An awning arm ends in a fork that turns on an upright 12 mm pin; your part sits in the fork and ties it to the wall. The ears are 52 mm apart and rounded to 15 mm about the pin. Between them run two flanged bushes, 14 mm outside, with 1 mm flanges. The arm swings from along the wall to 68 degrees out. A block's flat face stands 44 mm to the side of the pin, and an M12 bolt comes through it, square to the pin at mid-height. A flat toe reaches 22 mm from that face toward the pin, 17 mm behind the bolt's axis. The fitter must set the tilt about the bolt from 7 to 15 degrees and lock it both ways. The moment is 500 N m, with road shaking and salt. One design should serve left and right, 8,000 a year.

With 500 N m through a compact neck, a die casting in A380, which yields at about 160 MPa, leaves little margin. Forged 6061-T6 yields at about 240. The forging has 3 degrees of draft, and its bores, boss ends and clamping face are machined.

The boss is 26 mm across and 49.6 mm high. With two bush flanges that makes 51.6 mm, so it has 0.4 mm of play in the fork.

Two M12 screws press on the toe, 38 mm above and below the bolt. The lower one sets the tilt and carries 500 / 0.038 = 13 kN; the upper one locks it against uplift. The back falls away toward both ends, to clear the toe at every tilt.

A 20.5 mm cross hole takes a steel barrel nut, so the bolt doesn't pull on aluminium threads. Top and bottom are alike, so the same piece turned over fits the other arm.

The part in CadQuery (millimetres):

```python
"""Wall knuckle."""

import math

import cadquery as cq

BLOCK_X = 44
BOLT_HOLE = 13
PITCH_X = 31
PITCH_Z = 38
KNUCKLE_H, KNUCKLE_FRONT, KNUCKLE_BACK, NUT_X, NUT_HOLE = 96, 20, 15, 26, 20.5
FORGE_DRAFT, FACE_X, FACE_R = 3, 18.5, 5
BUSH_D = 14
BOSS_R = 13
BOSS_H = 49.6
BUSH_MOUTH = BUSH_D + 2.4  # chamfer for the bend under a bush's flange
SIDES = (1, -1)


def bore():
    """The seat of two bushes, reamed, with a chamfer at each end."""
    r, mouth, top = BUSH_D / 2, BUSH_MOUTH / 2, BOSS_H / 2
    shoulder = top - (mouth - r)
    return (
        cq.Workplane("XZ")
        .polyline([(0, -top), (mouth, -top), (r, -shoulder), (r, shoulder), (mouth, top), (0, top)])
        .close()
        .revolve(360, (0, 0), (0, 1))
    )


def drafted(outline):
    """A forging's outline, drafted to both sides of the parting plane."""
    return (
        cq.Workplane("XZ")
        .placeSketch(outline)
        .extrude(KNUCKLE_FRONT, taper=FORGE_DRAFT)
        .mirror("XZ", union=True)
    )


def on_circle(center, radius, angle):
    return center[0] + radius * math.cos(angle), center[1] + radius * math.sin(angle)


tall, end, root = BOSS_H / 2 + 2, KNUCKLE_H / 2, PITCH_X - 12

# the neck's flanks are tangent to the boss and to the rounded corners (radius 1) of its root
upper, lower = (root + 2, 7), (root + 1, -17)
up = math.atan2(upper[1], upper[0]) + math.acos((BOSS_R - 1) / math.hypot(*upper))
down = math.atan2(lower[1], lower[0]) - math.acos((BOSS_R - 1) / math.hypot(*lower))
neck = (
    cq.Workplane("XY", origin=(0, 0, -end))
    .moveTo(*on_circle((0, 0), BOSS_R, down))
    .lineTo(*on_circle(lower, 1, down))
    .threePointArc(on_circle(lower, 1, (down - math.pi / 2) / 2), (root + 1, -18))
    .lineTo(root + 2, -18)
    .threePointArc(on_circle((root + 2, -17), 1, -math.pi / 4), (root + 3, -17))
    .lineTo(root + 3, 7)
    .threePointArc(on_circle(upper, 1, up / 2), on_circle(upper, 1, up))
    .lineTo(*on_circle((0, 0), BOSS_R, up))
    .threePointArc((-BOSS_R, 0), on_circle((0, 0), BOSS_R, down))
    .close()
    .extrude(2 * end)
)
half = [(-end, tall), (root - 2, tall), (root + 4, tall + 8)]
points = [(x, -z) for x, z in half] + half[::-1]
outline = cq.Sketch().polygon(points + points[:1]).vertices(">>X[1]").fillet(6)
neck = neck.intersect(drafted(outline))

half = [(root, end), (PITCH_X + 12, end), (PITCH_X + 12, tall + 7), (BLOCK_X + 2, tall - 1)]
points = [(x, -z) for x, z in half] + half[::-1]
outline = cq.Sketch().polygon(points + points[:1]).vertices().fillet(7)
# the back clears the block's toe at every pitch
back = (
    cq.Workplane("YZ")
    .moveTo(3, -end - 2)
    .spline([(9.5, -end / 2), (KNUCKLE_BACK, 0), (9.5, end / 2), (3, end + 2)], includeCurrent=True)
    .lineTo(end, end + 2)
    .lineTo(end, -end - 2)
    .close()
    .extrude(2 * BLOCK_X)
)
piece = drafted(outline).cut(back).faces("<Y or >Y").edges().fillet(2).union(neck)

piece = piece.cut(
    cq.Workplane("YZ", origin=(BLOCK_X, 0, 0)).rect(2 * KNUCKLE_H, 2 * KNUCKLE_H).extrude(BLOCK_X)
)
milled = (
    cq.Sketch()
    .push([(FACE_X - BLOCK_X / 2, s * (BOSS_H / 2 + 2 * FACE_R)) for s in SIDES])
    .rect(BLOCK_X, 4 * FACE_R)  # the boss's ends are milled
    .reset()
    .vertices()
    .fillet(FACE_R)
    .reset()
    .push([(NUT_X, 0)])
    .circle(NUT_HOLE / 2)
    .reset()
    .push([(PITCH_X, s * PITCH_Z) for s in SIDES])
    .circle(6)
    .reset()
)
piece = (
    piece.cut(cq.Workplane("XZ").placeSketch(milled).extrude(KNUCKLE_FRONT, both=True))
    .cut(bore())
    .cut(cq.Workplane("YZ", origin=(NUT_X, 0, 0)).circle(BOLT_HOLE / 2).extrude(BLOCK_X))
)

result = piece
```
